A compass needle of about 0.6 g turns on the tip of this piece, in an agate cup with a 90 degree cone and a 0.15 mm bottom radius, and friction there must be as low as possible over years of use. Heights are from its seat in a brass post: the tip is at 8.65 mm, and below the seat is a 0.8 mm reamed bore, 2.1 mm deep. A pendulum's bush, bored 1.2 mm and 1.8 mm long, must turn on it just above the seat without lifting off, and a sleeve bored 1.1 mm slides on it, coming down to 2.95 mm. It is fitted after the bush, from above, through a 2.1 mm hole in a spring; 2,000 a year.

Tip and journal both need hard, smooth steel, so the pivot is turned from stainless 420, hardened and ground. The steel is magnetic, but it stands on the needle's own axis.

The point is a 30 degree cone rounded to 0.05 mm. It is much slimmer than the cup's 90 degrees and smaller than its 0.15 mm bottom, so only the tip touches and the needle can tilt.

The foot is 0.815 mm across and 2 mm long, a press fit in the bore, and the step above it stops on the seat and sets the tip's height. The journal is 1.17 mm, which gives the bush 0.03 mm of play. It is 1.9 mm long, so the bush has 0.1 mm of end play under a collar.

The collar is 1.7 mm across, enough to retain the bush yet able to pass the spring's hole. It ends at 2.3 mm, below the sleeve's travel. Above it the shaft is 1 mm, free in the sleeve.

The model, in OpenSCAD:

```openscad
// Pivot. Pressed into the post up to its shoulder. The pendulum turns on its ground journal, under the collar. The origin is at the foot's lower end, 2 mm below the seat

$fn = 96;

BREAK = 0.1;
TOP = 16;
FLOOR = 3;
LIP = 0.6;
SNAP_T = 0.8;
GLASS_T = 1.5;
DIAL_T = 0.6;
GLASS_Z = TOP - LIP - SNAP_T - GLASS_T;
DIAL_Z = FLOOR + DIAL_T;
FLANGE_T = 0.4;
SOCKET_DEPTH = 0.8;
BUSH_L = 1.8;
BEARING_D = 1.2;
BEARING_PLAY = 0.03;
END_PLAY = 0.1;
BUSH_Z = DIAL_Z + FLANGE_T - SOCKET_DEPTH;
HUB_H = 2.4;
JEWEL_T = 1.2;
CUP_DEPTH = 0.75;
LIFT = 0.7;
PIVOT_D = 1;
POINT_ANGLE = 30;
POINT_R = 0.05;
FOOT_D = 0.8;
FOOT_PRESS = 0.015;
FOOT_L = 2;
COLLAR_D = 1.7;
COLLAR_T = 0.4;
NEEDLE_Z = GLASS_Z - HUB_H;
JEWEL_Z = HUB_H - JEWEL_T - 0.1;
PIVOT_Z = BUSH_Z - FOOT_L;
COLLAR_AT = FOOT_L + BUSH_L + END_PLAY;
PIVOT_L = NEEDLE_Z + JEWEL_Z + CUP_DEPTH - LIFT - PIVOT_Z;

foot_r = (FOOT_D + FOOT_PRESS) / 2;
journal_r = (BEARING_D - BEARING_PLAY) / 2;

// The conical point is rounded to POINT_R, with its tip at PIVOT_L
half_angle = POINT_ANGLE / 2;
apex = PIVOT_L + POINT_R / sin(half_angle) - POINT_R;
shoulder = apex - PIVOT_D / 2 / tan(half_angle);
round_steps = 24;
round_points = [
    for (i = [0 : round_steps])
        let (a = half_angle + (90 - half_angle) * i / round_steps)
        [POINT_R * cos(a), PIVOT_L - POINT_R + POINT_R * sin(a)]
];

module pivot() {
    rotate_extrude()
        polygon(concat(
            [
                [0, 0],
                [foot_r - BREAK, 0],
                [foot_r, BREAK],
                [foot_r, FOOT_L],
                [journal_r, FOOT_L],
                [journal_r, COLLAR_AT],
                [COLLAR_D / 2, COLLAR_AT],
                [COLLAR_D / 2, COLLAR_AT + COLLAR_T],
                [PIVOT_D / 2, COLLAR_AT + COLLAR_T],
                [PIVOT_D / 2, shoulder]
            ],
            round_points
        ));
}

pivot();
```
